On a fixed post inside a vacuum pump sit three magnet rings, 28 x 22 x 4 mm, that repel each other; this part clamps them down on the post's M22x1 thread. From the top of the magnets the post goes on for 5.3 mm, and its end must stay free to catch a spinning flange 0.5 mm above. Round the part turns a sleeve of 31 mm bore that can lean 0.3 mm inwards, and it must not draw the magnets' field aside. The pump takes one, so 1,500 a year, tightened from above before the rotor goes in.

The nut has to be thin-walled, non-magnetic and easy to thread. Stainless 303 is all but non-magnetic and cuts cleanly, so it is turned from bar.

It is 28 mm across, the same as the magnets, which leaves 1.5 mm to the spinning sleeve. At 4.5 mm tall it ends 0.8 mm below the post's end, so a falling flange meets the post and not the nut, and it still has four and a half pitches of thread.

Two flats 26 mm apart take a tool from above. They leave 2 mm of wall outside the thread. Holes for a pin spanner would have to fit into a 3 mm wide ring, so flats are the better grip. Both outer edges have 0.3 mm chamfers.

The model, in OpenSCAD:

```openscad
// Ring nut.

$fn = 96;

eps = 0.01;

POST_THREAD = [22, 1];
FIXED_MAGNET = [22, 28];
RING_NUT_H = 4.5;
RING_NUT_AF = 26;
RING_NUT_CHAMFER = 0.3;

module ring() {
    bore_r = POST_THREAD[0] / 2;
    outer_r = FIXED_MAGNET[1] / 2;
    c = RING_NUT_CHAMFER;

    rotate_extrude()
        polygon([
            [bore_r, 0],
            [outer_r - c, 0],
            [outer_r, c],
            [outer_r, RING_NUT_H - c],
            [outer_r - c, RING_NUT_H],
            [bore_r, RING_NUT_H]
        ]);
}

module flats(across) {
    for (a = [0, 180])
        rotate([0, 0, a])
            translate([across / 2, -across, -eps])
                cube([across, 2 * across, RING_NUT_H + 2 * eps]);
}

difference() {
    ring();
    flats(RING_NUT_AF);
}
```
